The last link of a climbing snake robot has no servo. It carries a circuit board and a cap, and passes the pull of a safety line on to the last joint's bracket.

Distances x run from the last joint's axis toward the tail; y and z are across, z along that axis.
- Bracket: face at x = 31, 2.7 mm holes at y ±6, z ±11.5. Two toothed covers on it reach back to x = 32.8, at y 13 to 20.3 on each side.
- Board: 50 mm round, front face at x = 39, 2.2 mm holes at (−12, 0) and (20, 6). Its edge is cut out to a radius of 4.8 mm round each cap screw, and 16 mm wide below z = −17 for the lead.
- Cap: 56 mm outside, meets this part at x = 44, with M2.5 screws at y ±15.9, z ±15.9.
- A lead with two plugs passes at z below −17: one is 14.4 mm wide over its latches, the other 12 mm wide and 4.3 mm thick.
- Pull: 400 N toward the tail at y = 0, z = −15.9, through the cap's screws.
- Two a year, used indoors.

The pull enters at four cap screws near the rim and leaves at four bracket screws near the middle, so the part is a bulkhead inside a short tube. The bulkhead is 5 mm thick. Two ribs, 2.5 mm higher, cross it over the bracket screws; they stiffen it and give the 5.7 mm inserts their full depth.

Shared evenly, 400 N is 100 N a bracket insert. The line pulls 15.9 mm off centre, which adds 400 × 15.9 / 23 / 2 = 138 N to two of them. That makes 238 N each, which needs a pull test.

Posts 8.4 mm across hold the cap's inserts and merge into the 2 mm wall. Two threaded posts and two plain rests carry the board. An 18 mm wide opening at the edge passes lead and plugs, and shallow pockets take the toothed covers' heels.

For two a year I print it in solid ABS on its bulkhead, with the posts upward and no supports.

The part in CadQuery (millimetres):

```python
"""Tail shell. The last link: a bulkhead that carries bracket, board and cap."""

import math
import cadquery as cq

BODY_R = 28
WALL = 2
SLIP = 0.3  # between a printed face and what it goes over
M2_INSERT_D, M2_INSERT_L = 3, 3
M25_INSERT_D, M25_INSERT_L = 3.5, 5.7
SHEET = 2
ARM_W = 26
BASE_X = 29
BASE_HOLES = (12, 23)  # across and along the joint's axis
COLLAR_X = BASE_X + SHEET  # where a link's tube begins
HEEL_X = 32.8  # the heels of the combs, the bracket's toothed covers, reach this far into the tube's mouth
EAR_SOLE_R = ARM_W / 2 - SLIP
SEAM_BOSS_Z = 20.5
TAIL_SEAM = 44
BULKHEAD_X = (BASE_X + SHEET, 36)
RIB_X, RIB_Z = 38.5, 6  # two ribs on the bulkhead lead the safety line's pull from the cap's posts to the last bracket
TAIL_SCREW_R = 22.5
TAIL_POST_D = 8.4
TAIL_SCREWS = [(TAIL_SCREW_R * math.cos(a), TAIL_SCREW_R * math.sin(a)) for a in (math.radians(45 + 90 * i) for i in range(4))]
WIRE_WAY_W, WIRE_WAY_Z = 18, 17
BOARD_X = 39
BOARD_POST_D = 7
BOARD_HOLES, BOARD_RESTS, BOARD_REST_D = [(-12, 0), (20, 6)], [(0, 15.5), (11, -11)], 4
FAR = 4 * BODY_R  # longer than any piece of the robot, for cuts that go right through


def across_x(x):
    """A workplane square to the body line: its x and y are the frame's y and z."""
    return cq.Workplane("YZ", origin=(x, 0, 0))


tube = across_x(COLLAR_X).circle(BODY_R).circle(BODY_R - WALL).extrude(TAIL_SEAM - COLLAR_X)
posts = across_x(COLLAR_X).pushPoints(TAIL_SCREWS).circle(TAIL_POST_D / 2).extrude(TAIL_SEAM - COLLAR_X)
bulkhead = across_x(BULKHEAD_X[0]).circle(BODY_R - WALL / 2).extrude(BULKHEAD_X[1] - BULKHEAD_X[0])

# ribs; the pins of the board's sockets lie beside them
rib_mid = (WIRE_WAY_Z + RIB_Z) / 2
ribs = (
    across_x(BULKHEAD_X[1])
    .pushPoints([(0, -rib_mid), (0, rib_mid)])
    .rect(FAR, WIRE_WAY_Z - RIB_Z)
    .extrude(RIB_X - BULKHEAD_X[1])
    .intersect(across_x(BULKHEAD_X[1]).circle(BODY_R - WALL / 2).extrude(RIB_X - BULKHEAD_X[1]))
)

# way for the lead and its plugs
bore = across_x(BULKHEAD_X[0]).circle(BODY_R - WALL).extrude(BULKHEAD_X[1] - BULKHEAD_X[0])
wire_way = (
    across_x(BULKHEAD_X[0])
    .center(0, -WIRE_WAY_Z - BODY_R / 2)
    .rect(WIRE_WAY_W, BODY_R)
    .extrude(BULKHEAD_X[1] - BULKHEAD_X[0])
    .intersect(bore)
)

# pockets for the combs' heels
heel_mid = (SEAM_BOSS_Z + EAR_SOLE_R) / 2
heel_pockets = (
    across_x(BULKHEAD_X[0])
    .pushPoints([(-heel_mid, 0), (heel_mid, 0)])
    .rect(SEAM_BOSS_Z - EAR_SOLE_R, FAR)
    .extrude(HEEL_X + SLIP - BULKHEAD_X[0])
    .intersect(bore)
)

# inserts for the bracket
base_inserts = (
    across_x(BULKHEAD_X[0])
    .rarray(*BASE_HOLES, 2, 2)
    .circle(M25_INSERT_D / 2)
    .extrude(RIB_X - BULKHEAD_X[0])
)

# posts for the board
board_posts = across_x(BULKHEAD_X[1]).pushPoints(BOARD_HOLES).circle(BOARD_POST_D / 2).extrude(BOARD_X - BULKHEAD_X[1])
board_rests = across_x(BULKHEAD_X[1]).pushPoints(BOARD_RESTS).circle(BOARD_REST_D / 2).extrude(BOARD_X - BULKHEAD_X[1])
board_inserts = across_x(BOARD_X).pushPoints(BOARD_HOLES).circle(M2_INSERT_D / 2).extrude(-(M2_INSERT_L + 1.5))

tail_inserts = across_x(TAIL_SEAM).pushPoints(TAIL_SCREWS).circle(M25_INSERT_D / 2).extrude(-(M25_INSERT_L + 1))

shell = (
    tube.union(posts)
    .union(bulkhead)
    .union(ribs)
    .cut(wire_way)
    .cut(heel_pockets)
    .cut(base_inserts)
    .union(board_posts)
    .union(board_rests)
    .cut(board_inserts)
    .cut(tail_inserts)
)

result = shell
```
